People start, reset and stop a driverless truck at this panel, which lies on a sloping flat of its plastic top cover.

From the centre of the flat:

- The flat is at least 315 × 125 mm, with a 254 × 76 mm window for what hangs below.
- A steel tongue behind the cover has four M4 threads on 278 × 84 mm.
- To be carried: one emergency stop with a 52 mm collar, and six other units with 29.5 mm collars: three push buttons, two key switches and a socket. All suit 22.5 mm holes.
- Behind each, a contact block 36 mm wide and 29 mm high must pass the window.
- The stop must be the easiest to hit, in the middle and nearest the user.
- Load: 100 N on any button.
- Gloved hands, indoor dust. One per truck, 300 a year.

Buttons clamp best on a thin, stiff sheet, and everything lies in one plane. So the panel is a flat piece of 2 mm DC01, laser cut in one go and powder coated. It needs no bends, since the cover's flat and the tongue back it up.

It is 300 × 108 mm with 12 mm corners, which covers the window and leaves a margin on the flat. Four 4.5 mm holes match the tongue, so pushes reach steel and not only plastic.

The stop sits in the lower row at the centre, with a button 55 mm to each side. The other four stand 36 mm higher, at 58 and 105 mm from the middle. That leaves at least 6 mm between collars, and every contact block clears its neighbour and the window's edge.

Pressing the stop with 100 N bends the sheet across the window by 1.6 N·m. Counting only the 29.5 mm of metal beside the hole under the collar, that is 79 MPa.

The small collars cover only 7 mm of metal beside their holes, so there the sheet between the holes must help. The upper units stand 47 mm apart, which leaves each a strip of 24.5 mm. 100 N on one of them bends it by 1.4 N·m, which is 84 MPa. DC01 may yield from 140 MPa, so the sheet holds at every button.

The model, in build123d:

```python
"""Button panel."""

from build123d import *

SIDES = (-1, 1)
CLEAR = {3: 3.4, 4: 4.5, 5: 5.5, 6: 6.6, 8: 9, 10: 11, 12: 13.5, 16: 17.5}  # ISO 273 medium
PANEL_W = 300
PANEL_H = 108
PANEL_T = 2
PANEL_SCREWS = (278, 84)
BUTTON_HOLE = 22.5  # IEC 60947-5-1, 22 mm
STOP_AT, LOW_BUTTONS, HIGH_BUTTONS, SELECTORS = (0, -16), (55, -16), (105, 20), (58, 20)


def grid(spacing, x=0, y=0):
    """The corners of a rectangular screw pattern; a pair if one spacing is 0."""
    return sorted({(x + i * spacing[0] / 2, y + j * spacing[1] / 2) for i in SIDES for j in SIDES})


def pierce(points, d):
    """Round holes in a sketch."""
    with Locations(*points):
        Circle(d / 2, mode=Mode.SUBTRACT)


BUTTON_AT = [STOP_AT, *[(s * x, y) for x, y in (LOW_BUTTONS, SELECTORS, HIGH_BUTTONS) for s in SIDES]]

with BuildPart() as panel:
    with BuildSketch():
        RectangleRounded(PANEL_W, PANEL_H, 12)
        pierce(BUTTON_AT, BUTTON_HOLE)
        pierce(grid(PANEL_SCREWS), CLEAR[4])
    extrude(amount=PANEL_T)

result = panel.part
```
